A robot's formed ABS chest cover must be held from inside, so that no screw shows, and this part is one of its fixing points; 60 a year. The cover's inner skin is curved in two directions. About 19 mm behind it, an ear of the neighbouring shell offers an upright face, 14 mm wide and 20 mm high, centred 86 mm left of the robot's middle and 330 mm above the bench. The ear is 4 mm thick with a 5.5 mm hole, reached by a long driver from the open back. The load is a pull or push by hand on the cover.

The lug has to bridge the space from a curved skin to a flat ear. It is a block 14 mm wide and 20 mm high, the same as the ear, so the two meet over their whole face.

Its front follows the cover's inner surface with 0.06 mm left for adhesive. That gives an even bond, but does not show the fitter where the lug belongs: the skin bends so gently that the lug sits almost as well 3 mm to one side, while the screw has only 0.65 mm of play each way in the ear's hole. So the lug is glued in a jig that rests on the cover's edges and holds it by its flat back and its screw hole. The curved front would be slow to mill; printed in PA12 powder, it costs no more than a flat one.

A blind hole of 3.4 mm, 14 mm deep, takes a 4.2 × 16 tapping screw, which enters 12 mm after passing the ear. About 3 mm of solid nylon remains in front of it, so the screw cannot reach the visible skin.

CAD program (build123d, mm):

```python
"""Left lug. A block bonded into the chest, for a screw that is reached through the open back"""

import functools
import math
from bisect import bisect
from itertools import accumulate
from build123d import *

LEFT = 1
BOND = 0.06
WAIST_Z = 164
TORSO = ((WAIST_Z, 144, 10, 258, 49, 3.4, 12), (214, 153, -38, 240, 51, 3.5, 12), (265, 160, -108, 220, 53, 3.6, 12), (320, 163, -176, 196, 55, 3.6, 12), (370, 162, -206, 172, 56, 3.4, 12),
         (420, 153, -207, 148, 56, 3, 10), (470, 132, -188, 114, 45, 2.8, 5), (510, 102, -156, 70, 12, 2.6, 3), (533, 68, -128, 22, -32, 2.3, 2.3), (545, 20, -92, -42, -68, 2, 2))
CREASE = 5
SHELL_WALL = 3
FOOT_W = 14
CHEST_SCREWS = ((86, -150, 330), (59, -56, 250))
UPPER = 0


def section(x, y0, y1, z0, z1, mid, n, slope, sideways):
    """The outline across X at x: y0 to y1 wide at height mid, z0 to z1 high. n: its fullness above and below or, sideways, toward y1 and y0. Both halves lean in from mid by slope."""
    y, half, edges = (y0 + y1) / 2, (y1 - y0) / 2, []
    for k, high in enumerate((z1 - mid, z0 - mid)):
        lean, fine = min(slope * abs(high), 0.6 * half), []
        for step in range(401):
            c, s = math.cos(step * math.pi / 400), math.sin(step * math.pi / 400) * (step < 400)
            power = 2 / n[c < 0 if sideways else k]
            fine.append(Vector(x, y + (half - lean * s ** power) * math.copysign(abs(c) ** power, c), mid + high * s ** power))
        run = [0, *accumulate((b - a).length for a, b in zip(fine, fine[1:]))]
        spots = [(bisect(run, s := run[-1] * j / 18) - 1, s) for j in range(1, 18)]
        points = [fine[0], *(fine[i] + (fine[i + 1] - fine[i]) * ((s - run[i]) / (run[i + 1] - run[i])) for i, s in spots), fine[-1]]
        ways = [Vector(0, -lean, way * high).normalized() * (run[-1] / 18) for way in (1, -1)]
        edges.append(Edge.make_spline(points, ways, parameters=list(range(19)), scale=False))
    return Wire(edges)


def even(rows, count=18):
    """Rows at even steps, on curves that pass through the given ones and never overshoot them."""
    steps = [math.hypot(b[0] - a[0], max(abs(v - u) for u, v in zip(a[1:4], b[1:4]))) for a, b in zip(rows, rows[1:])]
    rates = [[(v - u) / h for u, v in zip(a, b)] for a, b, h in zip(rows, rows[1:], steps)]
    slopes = [rates[0], *([2 * p * q / (p + q) if p * q > 0 else 0 for p, q in zip(a, b)] for a, b in zip(rates, rates[1:])), rates[-1]]
    out = []
    for i in range(count):
        s, k = i * sum(steps) / (count - 1), 0
        while k < len(steps) - 1 and s > steps[k]:
            s, k = s - steps[k], k + 1
        t, h = s / steps[k], steps[k]
        out.append([(1 + 2 * t) * (1 - t) ** 2 * a + t * (1 - t) ** 2 * h * p + t * t * (3 - 2 * t) * b + t * t * (t - 1) * h * q for a, b, p, q in zip(rows[k], rows[k + 1], slopes[k], slopes[k + 1])])
    return out


def trunk_loft(rows):
    upright = Plane((0, 0, 0), (0, 0, 1), (0, 1, 0))
    return Solid.make_loft([upright * section(z, -half, half, front, back, crease, (n_back, n_front), math.tan(math.radians(CREASE)), False) for z, half, front, back, crease, n_front, n_back in rows])


@functools.cache
def trunk(wall=0):
    """With wall, the room inside a skin that is equally thick all over."""
    if not wall:
        return trunk_loft(even(TORSO, 22))

    def under(face, u, v):
        spot, out = face.position_at(u, v), face.normal_at(u, v)
        if v == 0:  # the lowest and the highest row stay level
            out = Vector(out.X, out.Y, 0) / (1 - out.Z ** 2)
        return spot - (out if v < 1 else Vector(out.X, out.Y, 1)) * wall

    wires = []
    for row in range(41):
        back, front = ([under(face, k / 36, row / 40) for k in range(37)] for face in trunk().faces().filter_by(GeomType.BSPLINE))
        back[0] = front[-1] = (back[0] + front[-1]) / 2
        back[-1] = front[0] = (back[-1] + front[0]) / 2
        wires.append(Wire([Edge.make_spline(half, parameters=list(range(37))) for half in (back, front)]))
    return Solid.make_loft(wires)


DOWN = (Align.CENTER, Align.CENTER, Align.MAX)


def chest_screw(side, row):
    """Where a lug of the chest bears on the flank's ear, Z backward."""
    x, y, z = CHEST_SCREWS[row]
    return Pos(side * x, y, z) * Rot(X=-90)


side = LEFT
row = UPPER

with BuildPart() as lug:
    with Locations(chest_screw(side, row)):
        Box(FOOT_W, 20, 50, align=DOWN)
        Hole(3.4 / 2, 14)
    add(trunk(SHELL_WALL + BOND), mode=Mode.INTERSECT)

result = lug.part
```
